- Datum: front joint face, z to the rear, mm. This housing closes a servo motor's barrel and carries brake, rear bearing and encoder.
- Barrel: bore 74.9, 5.5 deep, O-ring of 1.5 cord; M4 tie screws at (±36, ±22.5), tightened from behind.
- A window for a plug must stay open at -x, z -8.9 to -3.3, 12.5 wide.
- Brake: 66 across, from z -0.8 with its screw heads; seats at z 33 on a 34.95 pilot; three M3 on a 54 circle at 105°, 225°, 345°.
- Bearing: 35 x 11, z 36.5 to 47.5, stopped rearward.
- Cover: joint z 48, bore 68.5, O-ring; M3 at (±22.5, ±36).
- Encoder spring: feet at z 47, two M3 on a 55 circle at 65° and 245°.
- Outlet on -x: 8 mm wire hole at z 22; M2.5 at z 26, y ±10.
- Outline within 80 square; M6 screws pass the corners.
- Loads: 99 N radial, 238 N axial, 3.4 N m.
- IP65; 20,000 yearly.

Brake and bearing must share one axis, so one wall carries both, and their seats are turned in one clamping. Die-cast A380 gives the pockets, posts and lugs in one shot; its sides lean in by 0.8°.

The bearing seat is 35 H6 in a hub 42.5 mm across. It ends in a shoulder 2 mm thick, which 238 N shears at about 1 MPa (238 / (π x 35 x 2)). The brake's pilot enters the same bore, so brake and bearing centre on one diameter.

The tie screws clamp lugs only 4 mm thick. Behind them, open channels let the heads and the driver in, so the screws needn't run the housing's whole length.

Both ends have spigots 5 mm long with an O-ring groove at the joint. The front one is notched where the plug crosses. Two posts inside the rear rim take the encoder spring's screws. Core pins and crescent pockets keep the corners thin, and the outlet's M2.5 threads are blind, so no water follows them.

CAD program (CadQuery, mm):

```python
"""Brake housing.

z runs to the rear from the motor's mounting face; the brief's datum, the front joint face, lies at z = 82.
"""

from math import cos, radians, sin, tan
import cadquery as cq

FRAME = 80
HALF = FRAME / 2
CORNER_D = 106
HOUSING_END = 82
LUG_END = 86
BRAKE_END = 130
CHANNEL = 26.5  # from the axis to the walls of the corner channels
CHANNEL_R = 5
EDGE = 2
TIE_AT = (36, 22.5)
COVER_SCREW_AT = TIE_AT[::-1]
POCKET_AT = (31.7, 17.5)  # inner corner of the channels behind the tie screws
POCKET_R = 4.5
CUP_D = 73.5
CUP_WALL = 2.5
DRAFT = 0.8
STOCK = 0.5  # cast on where a face is machined
THROUGH = 9  # reaches through any wall under a box
LEAD_IN = 0.4
ROOT_R = 0.4
CLEAR = {2.5: 2.9, 3: 3.4, 4: 4.5}
PITCH = {2.5: 0.45, 3: 0.5, 4: 0.7, 6: 1, 8: 1, 10: 1}
STATOR_D = 75
SHRINK = 0.1  # the barrel goes onto the stator at 160 C; at 110 C it is still 0.02 tight and holds 60 N m
HOUSING_BORE = STATOR_D - SHRINK
COVER_BORE = CUP_D - 2 * CUP_WALL
SPIGOT_PLAY = 0.05
SPIGOT_L = 5  # 2.6 of plain land centres it before its O-ring is squeezed
SPIGOT_BORE = 69.8
GROOVE_W = 2
GROOVE_DEPTH = 1.17
GROOVE_AT = GROOVE_W / 2  # from the joint face to the middle of the groove
COVER_TAP = 8.5
CORE_PIN = (5.6, 4.4)  # at its mouth, at its tip
CORE_PIN_AT = (22.2, 35.5)
CORE_PIN_L = (17, 30)  # in the front flange, in the brake housing
CRESCENT = (37, 3, 13)  # radius, width, depth
CRESCENT_ARCS = [(12, 9), (53, 24)]  # from, sweep
REAR_BEARING = (15, 35, 11)  # 6202
WALL_Z = 115
WALL_T = 4
REAR_BEARING_Z = 118.5
REAR_SHOULDER_Z = REAR_BEARING_Z + REAR_BEARING[2]
REAR_HUB = (42.5, 131.5)
REAR_OPENING = 30
REAR_ROOM_D = 63
STACK = 40
STACK_Z = 25.5
STACK_END = STACK_Z + STACK
CHEEK_H = (4.2, 6.2)
BOARD_Z = STACK_END + CHEEK_H[1]
BOARD = (41, 69, 1.6)
PHASE_SOCKET = (12, 5.2, 13, 6)
PHASE_Z = BOARD_Z + BOARD[2] + PHASE_SOCKET[1] / 2
WINDOW = (12.5, 5.5)  # in the stator housing; a notch in the brake housing's spigot continues it
BRAKE_D = 64
MOUNT_CIRCLE = 54
MOUNT_ANGLE = 105
LEAF_Z = 133.5
LEAF_ANGLE = 65  # the posts back onto cored stretches of the wall
EAR_DROP = 4.5
EAR_CIRCLE = 55
EAR_TAP = 7
EAR_Z = LEAF_Z - EAR_DROP
POST_W = 8
SIGNAL_TAP = 4.8
BOX_RUN_OUT = 1.6  # pitches
BRAKE_BOX_Z = 108
SIGNAL_SCREW = 10
SIGNAL_HOLE = (-4, 8)  # x, diameter
CAST_FACE = HOUSING_END - STOCK


def outline(points, plane):
    """A closed outline through (x, y) or (x, y, corner radius)."""
    stops = []
    for before, point, after in zip(points[-1:] + points[:-1], points, points[1:] + points[:1]):
        corner = cq.Vector(point[0], point[1])
        if len(point) == 2:
            stops.append([corner])
            continue
        radius = point[2]
        back = (cq.Vector(before[0], before[1]) - corner).normalized()
        ahead = (cq.Vector(after[0], after[1]) - corner).normalized()
        half = back.getAngle(ahead) / 2
        middle = corner + (back + ahead).normalized() * (radius / sin(half) - radius)
        stops.append([corner + back * (radius / tan(half)), middle, corner + ahead * (radius / tan(half))])
    path = cq.Workplane(plane).moveTo(stops[0][-1].x, stops[0][-1].y)
    for stop in stops[1:] + stops[:1]:
        path = path.lineTo(stop[0].x, stop[0].y)
        if len(stop) == 3:
            path = path.threePointArc((stop[1].x, stop[1].y), (stop[2].x, stop[2].y))
    return path.close()


def turned(points):
    """The solid turned about z, from the (diameter, z) points of its half section."""
    return outline([(p[0] / 2, *p[1:]) for p in points], cq.Plane.XZ()).revolve(360, (0, 0), (0, 1))


def both_sides(points):
    return points + [(p[0], -p[1], *p[2:]) for p in points[::-1]]


def four(at):
    return [(sx * at[0], sy * at[1]) for sx, sy in ((1, 1), (-1, 1), (-1, -1), (1, -1))]


def polar(circle, count, start=0):
    return [(circle / 2 * cos(radians(start + k * 360 / count)), circle / 2 * sin(radians(start + k * 360 / count))) for k in range(count)]


def drilled(thread, depth, run_out=3):
    """Depth of the hole for a thread of that depth; the run-out is in pitches."""
    return depth + run_out * PITCH[thread]


def tapped_hole(thread, depth, run_out=3):
    """A blind tapped hole that opens at z = 0 and runs toward -z."""
    core, floor = thread - PITCH[thread], -drilled(thread, depth, run_out)
    return turned([(0, 0), (thread, 0), (thread, -depth), (core, -depth), (core, floor), (0, floor - core / 2 * tan(radians(31)))])


def body_section(z, pockets=False):
    """The square with its four corner channels and round edges."""
    side = [(HALF, CHANNEL, EDGE)]
    if pockets:
        x, y = POCKET_AT
        side = [(HALF, y, 1.5), (x, y, POCKET_R), (x, CHANNEL, 1.1)]
    root = [(CHANNEL, CHANNEL, CHANNEL_R - 1)]
    quarter = side + root + [(CHANNEL, HALF, EDGE)]
    upper = quarter + [(-p[0], *p[1:]) for p in quarter[::-1]]
    return outline(both_sides(upper), cq.Plane.XY(origin=(0, 0, z)))


def ear_post(foot):
    """A post for the leaf's ear, on the +x side; it widens toward its foot."""
    grow = (EAR_Z - foot) * tan(radians(2))
    post = both_sides([(REAR_ROOM_D / 2 + 1 + grow, POST_W / 2 + grow), (EAR_CIRCLE / 2 - 3.3 - grow, POST_W / 2 + grow, 2 + grow)])
    return outline(post, cq.Plane.XY(origin=(0, 0, foot))).extrude(EAR_Z - foot, taper=2)


def crescent_core(z, sweep):
    """A cored arc slot that opens at z, centred on the +x axis; it narrows toward its floor."""
    radius, width, depth = CRESCENT
    mouth = width / 2
    floor = mouth - depth * tan(radians(1.5))
    section = cq.Workplane("XZ", origin=(radius, 0, z))
    arc = (
        section.polyline([(-mouth, 0), (mouth, 0), (floor, -depth), (-floor, -depth)])
        .close()
        .revolve(sweep, (-radius, 0), (-radius, 1))
        .rotate((0, 0, 0), (0, 0, 1), -sweep / 2)
    )
    end = (
        section.polyline([(0, 0), (mouth, 0), (floor, -depth), (0, -depth)])
        .close()
        .revolve(180, (0, 0), (0, 1))
        .rotate((0, 0, 0), (0, 0, 1), sweep / 2)
    )
    return arc.union(end).union(end.mirror("XZ", (0, 0, 0)))


# a plane on the flat side of the body under the brake's box; the sides lean in
SLOPE = tan(radians(DRAFT))
BRAKE_SIDE = cq.Plane(
    origin=(-(HALF - (BRAKE_BOX_Z - CAST_FACE) * SLOPE), 0, BRAKE_BOX_Z),
    xDir=(SLOPE, 0, 1),
    normal=(-1, 0, SLOPE),
)
SIGNAL_SCREWS = [(0, SIGNAL_SCREW), (0, -SIGNAL_SCREW)]
MOUNTS = polar(MOUNT_CIRCLE, 3, MOUNT_ANGLE)
EARS = polar(EAR_CIRCLE, 2, LEAF_ANGLE)


def spigot(bore, face, way):
    """The turned outline of a spigot, from its end to the rim of the joint face; way is the side to which it stands."""
    d, end = bore - SPIGOT_PLAY, face + way * SPIGOT_L
    return [(d - 2 * LEAD_IN, end), (d, end - way * LEAD_IN), (d, face), (CORNER_D, face)]


def cast_spigot(diameter, face, way, length):
    """The same as cast: with stock all round, draft, and a radius at its root."""
    d, skin = diameter + 2 * STOCK, face + way * STOCK
    return [(d, face + way * length), (d + 0.2, skin, 0.6), (d + 1.5, skin), (d + 1.5, face), (0, face), (0, face + way * length)]


def spigot_waste(bore, face, way):
    points = spigot(bore, face, way)
    return turned(points + [(CORNER_D, points[0][1])])


def seal_groove(bore, face, way):
    middle = face + way * GROOVE_AT
    root = bore - 2 * GROOVE_DEPTH
    return turned([(root, middle - GROOVE_W / 2), (bore, middle - GROOVE_W / 2), (bore, middle + GROOVE_W / 2), (root, middle + GROOVE_W / 2)])


def bore_waste(points):
    return turned([(0, points[0][1])] + points + [(0, points[-1][1])])


REAR_SEAT = [(BRAKE_D + 1, WALL_Z - STOCK), (BRAKE_D + 1, WALL_Z, ROOT_R), (REAR_BEARING[1] + 0.81, WALL_Z), (REAR_BEARING[1] + 0.01, WALL_Z + LEAD_IN),
             (REAR_BEARING[1] + 0.01, REAR_SHOULDER_Z, ROOT_R), (REAR_OPENING, REAR_SHOULDER_Z)]


def brake_housing_casting():
    front, rear, floor, back = HOUSING_END - SPIGOT_L, BRAKE_END + SPIGOT_L, WALL_Z - STOCK, WALL_Z + WALL_T
    top = BRAKE_END + STOCK
    casting = (
        body_section(CAST_FACE, pockets=True).extrude(top - CAST_FACE, taper=DRAFT)
        .union(body_section(CAST_FACE).extrude(LUG_END - CAST_FACE, taper=DRAFT))
        .union(turned(cast_spigot(HOUSING_BORE, HOUSING_END, -1, SPIGOT_L)))
        .union(turned(cast_spigot(COVER_BORE, BRAKE_END, 1, SPIGOT_L)))
    )
    casting = casting.cut(turned([
        (0, front), (SPIGOT_BORE, front), (SPIGOT_BORE - 1.8, floor, 1.2), (REAR_BEARING[1] - 2 * STOCK, floor),
        (REAR_BEARING[1] - 2.2, REAR_SHOULDER_Z - STOCK, 0.8), (REAR_OPENING, REAR_SHOULDER_Z - STOCK), (REAR_OPENING, REAR_HUB[1]), REAR_HUB,
        (REAR_HUB[0] + 1.2, back, 1), (REAR_ROOM_D - 1.4, back, 0.8), (REAR_ROOM_D, rear), (0, rear)]))
    notch = (
        cq.Workplane("XY", origin=(-0.75 * HALF, 0, front))
        .rect(HALF / 2, WINDOW[0])
        .extrude(PHASE_Z + WINDOW[1] / 2 - front, taper=10)
    )
    casting = casting.cut(notch)
    post = ear_post(back - 1)
    for turn in (0, 180):
        casting = casting.union(post.rotate((0, 0, 0), (0, 0, 1), LEAF_ANGLE + turn))
    for x, y in four(COVER_SCREW_AT):
        casting = casting.cut(cq.Workplane(obj=cq.Solid.makeCone(0.9, 1.15, 5, pnt=cq.Vector(x, y, top - 5))))
    for x, y in four(CORE_PIN_AT):
        pin = cq.Solid.makeCone(CORE_PIN[0] / 2, CORE_PIN[1] / 2, CORE_PIN_L[1], pnt=cq.Vector(x, y, CAST_FACE))
        casting = casting.cut(cq.Workplane(obj=pin))
    for start, sweep in CRESCENT_ARCS:
        crescent = crescent_core(top, sweep)
        for turn in (0, 180):
            for way in (1, -1):
                casting = casting.cut(crescent.rotate((0, 0, 0), (0, 0, 1), turn + way * (start + sweep / 2)))
    return casting


housing = brake_housing_casting()
for bore, face, way in ((HOUSING_BORE, HOUSING_END, -1), (COVER_BORE, BRAKE_END, 1)):
    housing = housing.cut(spigot_waste(bore, face, way)).cut(seal_groove(bore, face, way))
housing = housing.cut(bore_waste(REAR_SEAT))
housing = housing.cut(cq.Workplane("XY").pushPoints(four(TIE_AT)).circle(CLEAR[4] / 2).extrude(LUG_END))
housing = housing.cut(cq.Workplane("XY").pushPoints(MOUNTS).circle(CLEAR[3] / 2).extrude(WALL_Z + WALL_T))
for x, y in four(COVER_SCREW_AT):
    housing = housing.cut(tapped_hole(3, COVER_TAP).translate((x, y, BRAKE_END)))
for x, y in EARS:
    housing = housing.cut(tapped_hole(3, EAR_TAP).translate((x, y, EAR_Z)))

# the wire hole under the signal box, and its two blind threads
housing = housing.cut(cq.Workplane(BRAKE_SIDE).moveTo(SIGNAL_HOLE[0], 0).circle(SIGNAL_HOLE[1] / 2).extrude(-THROUGH))
for x, y in SIGNAL_SCREWS:
    screw_hole = tapped_hole(2.5, SIGNAL_TAP, BOX_RUN_OUT).val()
    housing = housing.cut(cq.Workplane(obj=screw_hole.moved(BRAKE_SIDE.location * cq.Location((x, y, 0)))))

result = housing
```
